A restaurant delivery robot carries its upper body, with trays and display, on four supports above the base. Design the support.

- It stands between two parallel steel faces 52 mm apart.
- M8 screws hold it from both ends, on one axis. The lower one reaches 10 mm past its face, the upper one 11 mm.
- The holes in the steel are 9 mm across. At the two rear supports the upper hole is a 9 mm slot that opens into a 14 mm hole, centred 14 mm ahead.
- On the way up it passes a 26.5 mm hole in a plastic shell, and must not touch it.
- Worst loads: about 0.7 kN of push at the front, 0.3 kN of pull at the rear.
- Indoors, with occasional spills and wet cleaning.
- 8,000 a year.

The support is a spacer with a thread in each end, so I turn it from round bar and part it off at 52 mm. Free-cutting steel suits the two drilled and tapped ends, and zinc plating keeps off rust from spills.

The diameter is 25 mm. That leaves 0.75 mm all round in the shell's hole, and a broad foot on the steel, which matters at the rear, where the slot takes away part of the seat. Strength doesn't decide it: 0.7 kN on about 440 mm2 beside the thread is under 2 MPa.

Each M8 thread is 16 mm deep, so neither screw runs out of thread before it clamps. The tapping holes go 21 mm deep to give the tap room, and 10 mm of solid steel remain between them. A 1 mm chamfer on the end edges helps the post through the shell.

CAD program (FreeCAD, mm):

```python
"""Post."""

import FreeCAD as App
import Part
from FreeCAD import Vector

UP = Vector(0, 0, 1)
DOWN = Vector(0, 0, -1)
FRAME_TOP = 196
POST_D = 25
POST_THREAD = 16
POST_HOLE = 21
POST_PAD_T = 6
UPPER_Z = 254
POST_L = UPPER_Z - FRAME_TOP - POST_PAD_T


def pierce(part, at, way, d, depth):
    """The part with a hole in it, from a point along way."""
    return part.cut(Part.makeCylinder(d / 2, depth, at, way))


post = Part.makeCylinder(POST_D / 2, POST_L)
post = post.makeChamfer(1, [e for e in post.Edges if isinstance(e.Curve, Part.Circle)])
for end, way in ((Vector(0, 0, 0), UP), (Vector(0, 0, POST_L), DOWN)):
    post = pierce(post, end, way, 8, POST_THREAD)
    post = pierce(post, end, way, 6.8, POST_HOLE)

result = post
Part.show(result)
```
